Needle valves meter oxygen at 5 bar and acetylene at 0.5 bar on a cutting machine. This is the moving stem. Distances run outwards from the valve seat, with the valve shut.
- Seat: sharp edge of a 2.5 mm hole.
- Bonnet: recess 8.5 mm across from 1.6 to 5.5, thread M7 × 1 from 5.5 to 14, bore 5 mm from 16.7 to 20. The stem can be put in from the seat side before the bonnet is fitted.
- PTFE packing from 20 to 23, then a gland nut up to 24.5.
- Hand knob: 4 mm bore, 9.5 deep, pressed on and never slipping at 60 N mm.
- Two turns from shut to open. It must be impossible to unscrew the stem out of a live valve.
- Three per machine, 6,000 a year.

The safety point comes first: an 8 mm collar behind the needle runs in the bonnet's recess and meets its end after 2 mm, which is two turns of the M7 × 1 thread. The stem goes in from the seat side and cannot come out past the bonnet.

The needle is a 60 degree cone that shuts on the seat's edge. Behind the collar a relief of 5.7 lets the thread run out, and 4 mm of full thread follows. The shank is 4.9, smooth where the packing grips it. At 5 bar the gas pushes it out with only 9 N.

A step down to 4.02, knurled over 8.5 mm, takes the pressed knob. The step stops the knob 1.5 mm clear of the gland nut when the valve is shut.

Stainless 303 suits both gases, resists rust under the packing and turns well in small diameters from bar.

The part in build123d (millimetres):

```python
"""Valve stem, drawn one turn open with the seat at z = 2.5; z runs outwards. Take 3.5 off z for the brief's distances, which are with the valve shut."""

from collections import namedtuple
from math import radians, tan
from build123d import *

POINT = 140
LEAD_IN = 0.4
Round = namedtuple("Round", "outer inner threads", defaults=((), ()))  # outlines as (diameter, z); threads as (d, pitch, from, to)


def section(points, plane=Plane.XY):
    """The half section of a round shape about the plane's z axis, from (diameter, z) corners."""
    corners = [p for k, p in enumerate(points) if p != points[k - 1]]
    return Face(Wire.make_polygon([plane.from_local_coords((d / 2, 0, z)) for d, z in corners]))


def round_section(shape):
    inner = shape.inner or [(0, shape.outer[0][1]), (0, shape.outer[-1][1])]
    return section([*shape.outer, *inner[::-1]])


def spun(at, way, points):
    """A solid of revolution along way; the outline is closed on the axis."""
    plane = Plane(Vector(at), z_dir=way)
    return Solid.revolve(section([(0, points[0][1]), *points, (0, points[-1][1])], plane), 360, Axis(plane.origin, way))


def boss(at, way, d, length, draft=0):
    """A round boss that is d across at at, and narrows by draft along way."""
    return spun(at, way, [(d, 0), (d - 2 * length * tan(radians(draft)), length)])


def stadium(a, b, way, width):
    """The face of a slot from a to b, square to way."""
    side, run = way.cross(b - a).normalized() * width / 2, (b - a).normalized() * width / 2
    return Face(Wire([Edge.make_line(a - side, b - side), Edge.make_three_point_arc(b - side, b + run, b + side),
                      Edge.make_line(b + side, a + side), Edge.make_three_point_arc(a + side, a - run, a - side)]))


def pilot(cut):
    """Diameter and full depth of the drilled hole under a tap or reamer."""
    return (round(round((cut.d - cut.pitch) * 20) / 20, 2), cut.depth + 2.5 * cut.pitch) if cut.kind == "tap" else (round(cut.d - 0.2, 2), cut.depth + (cut.point == POINT))


def cutter(cut):
    """The room that a feature takes out of its piece."""
    if cut.kind == "slot":
        return Solid.extrude(stadium(cut.at - cut.way * cut.over, cut.to - cut.way * cut.over, cut.way, cut.d), cut.way * (cut.over + cut.depth))
    if cut.kind == "slit":
        return Solid.extrude(stadium(cut.at - cut.way * cut.depth / 2, cut.to - cut.way * cut.depth / 2, cut.way, cut.d), cut.way * cut.depth)
    if cut.kind == "tick":
        return Solid.make_loft([stadium(cut.at + cut.way * h, cut.to + cut.way * h, cut.way, cut.d - 2 * h).outer_wire() for h in (cut.depth - 0.02, -0.1)], ruled=True)
    if cut.kind == "keyed":
        return boss(cut.at - cut.way * cut.over, cut.way, cut.d, cut.over + cut.depth).split(Plane(cut.to, z_dir=cut.at - cut.to))
    if cut.kind == "seat":
        return spun(cut.at, cut.way, [(cut.d, -cut.over), (cut.d, 0), (0, cut.depth)])
    mouth = [(cut.d + 2 * LEAD_IN, -cut.over), (cut.d + 2 * LEAD_IN, 0), (cut.d, LEAD_IN)] if cut.kind in ("ream", "bore", "mouth") else [(cut.d, -cut.over)]
    if cut.kind == "mouth":
        return spun(cut.at, cut.way, mouth)
    d, depth = pilot(cut) if cut.kind in ("tap", "ream") else (cut.d, cut.depth)
    tip = [(d, cut.depth), (d, depth), (0, depth + d / 2 / tan(radians(cut.point / 2)))] if cut.kind in ("drill", "tap", "ream") else []
    return spun(cut.at, cut.way, [*mouth, (cut.d, cut.depth), *tip])


def machine(cuts):
    for cut in cuts:
        add(cutter(cut), mode=Mode.SUBTRACT)


VALVE_SEAT = 2.5
VALVE_LIFT = 1
STEM_D = 4.9
NEEDLE = VALVE_SEAT + VALVE_LIFT  # where the needle has the seat's diameter
STEM_SHOULDER, STEM_KNURL = 29.5, 4.02
STEM = Round([(1, NEEDLE - 1.3), (4.5, NEEDLE + 1.73), (4.5, 5.5), (8, 5.5), (8, 7), (5.7, 7), (5.7, 9), (7, 9), (7, 13), (STEM_D, 14),
              (STEM_D, STEM_SHOULDER), (STEM_KNURL, STEM_SHOULDER), (STEM_KNURL, 38), (3.4, 38.5)], threads=[(7, 1, 14, 9)])
shape = STEM
cuts = ()
gaps = ()
flats = 0

with BuildPart() as piece:
    revolve(round_section(shape), Axis.Z)
    if flats:
        with BuildSketch(Plane.XY.offset(shape.outer[0][1])):
            RegularPolygon(flats / 2, 6, major_radius=False)
        extrude(amount=shape.outer[-1][1] - shape.outer[0][1], mode=Mode.INTERSECT)
    for gap in gaps:
        add(gap, mode=Mode.SUBTRACT, clean=False)
    machine(cuts)

result = piece.part
```
